Design the rear wall of a disinfection robot's lower cover. It carries the controls and comes off for battery changes. Positions are from the middle, seen from behind, and heights from the floor, in mm.

- Cover: 360 wide, lower edge at 104. The side walls end 1.5 short of the rear face. The wall above starts at 355.8; the panel's foot swings out first.
- Hatch 192 × 86 at height 297, flush.
- Snap-in gauge 60 × 40 at 192 and socket 30 × 20 at 152, both central, with 2 mm bezels.
- Stop button well, 60 mouth, 79 left at 176.
- Charge socket M8, 78 right at 183. Power button M19, 113 right at 186.
- Contact block behind, 118 wide, from 65 to 141. Its raised faces come through flush: two round-ended, 92 × 18, at 108 and 130; two round, 22, 15 either side at 80.
- Welded on behind, as parts of their own: the hatch's frame, which reaches up behind the wall above; the stop button's well; four studs for the contact block; two lugs at the foot, screwed from below.
- Wiped with disinfectant.
- 200 a year.

Everything on this face is an opening in one plane, so the part is a flat laser-cut blank of 1.5 mm DC01 with no folds, powder coated with the rest of the cover. At full width it covers the side walls' edges.

Its top edge is at 354.3 mm, 1.5 mm under the wall above. That gap lets the panel rise as its foot swings out. Below the skirt a tab 122 mm wide runs down to 62 mm and hides the contact block. A shallow step 160 mm wide lies above it.

The openings follow their fittings. The hatch has 0.6 mm all round, so that it sits flush without scraping the paint. The raised contact faces have 0.4 mm. The snap-in cut-outs are 3.6 mm smaller than the bezels, which therefore cover their edges.

The narrowest place is the 3.2 mm web between the two contact slots. The block lies close behind it and backs it up.

CAD program (FreeCAD, mm):

```python
"""Rear panel, drawn lying flat: x runs to the right as seen from behind, y is the height from the floor, and the outer face is up, at z = 0."""

import FreeCAD as App
import Part
from FreeCAD import Vector

WIDTH = 360
SHEET = 1.5
PLATE = 4
CASTOR_H = 100
SKIRT = CASTOR_H + PLATE
SEAM = 355
PANEL_DROP = 0.7
HATCH = (192, 86)
HATCH_Z = 297
STOP_AT = (-79, 176)
CUP_MOUTH = 60
METER_AT, METER = (0, 192), (60, 40)
PORT_AT, PORT = (0, 152), (30, 20)
BEZEL = 2  # by which a snap-in front stands out past its body; the cut-out leaves 0.2 round that body
INLET_AT, BUTTON_AT = (78, 183), (113, 186)
TAB_W, TAB_Z, STEP_W, STEP = 122, 62, 160, 2
STRIP_ZS = (108, 130)
SURROUND = (92, 18)
EYE_Z = 80
EYE_PITCH = 30
EYE_RING = 22
SIGNS = (-1, 1)

CUT_LOW = -SHEET - 1
CUT_DEPTH = SHEET + 2


def rectangular_cutter(place, width, height):
    corner = Vector(place[0] - width / 2, place[1] - height / 2, CUT_LOW)
    return Part.makeBox(width, height, CUT_DEPTH, corner)


def round_cutter(place, radius):
    return Part.makeCylinder(radius, CUT_DEPTH, Vector(place[0], place[1], CUT_LOW))


def slot_cutter(place, length, height):
    x, y = place
    r = height / 2
    c = length / 2 - r

    def point(dx, dy):
        return Vector(x + dx, y + dy, CUT_LOW)

    wire = Part.Wire([
        Part.LineSegment(point(-c, -r), point(c, -r)).toShape(),
        Part.Arc(point(c, -r), point(c + r, 0), point(c, r)).toShape(),
        Part.LineSegment(point(c, r), point(-c, r)).toShape(),
        Part.Arc(point(-c, r), point(-c - r, 0), point(-c, -r)).toShape(),
    ])
    return Part.Face(wire).extrude(Vector(0, 0, CUT_DEPTH))


def make_rear_panel():
    blanks = []
    for width, low in ((WIDTH, SKIRT), (STEP_W, SKIRT - STEP), (TAB_W, TAB_Z)):
        blanks.append(Part.makeBox(width, SEAM - PANEL_DROP - low, SHEET, Vector(-width / 2, low, -SHEET)))
    panel = blanks[0].multiFuse(blanks[1:]).removeSplitter()

    hatch = rectangular_cutter((0, HATCH_Z), HATCH[0] + 1.2, HATCH[1] + 1.2)
    corners = [e for e in hatch.Edges if e.BoundBox.ZLength > CUT_DEPTH / 2]
    cutters = [hatch.makeFillet(2.6, corners)]
    for place, size in ((METER_AT, METER), (PORT_AT, PORT)):
        cutters.append(rectangular_cutter(place, size[0] - 2 * BEZEL + 0.4, size[1] - 2 * BEZEL + 0.4))
    for place, hole in ((STOP_AT, CUP_MOUTH), (INLET_AT, 8.2), (BUTTON_AT, 19.2)):
        cutters.append(round_cutter(place, hole / 2))
    for z in STRIP_ZS:
        cutters.append(slot_cutter((0, z), SURROUND[0] + 0.8, SURROUND[1] + 0.8))
    for s in SIGNS:
        cutters.append(round_cutter((s * EYE_PITCH / 2, EYE_Z), EYE_RING / 2 + 0.4))
    return panel.cut(cutters)


result = make_rear_panel()
Part.show(result)
```
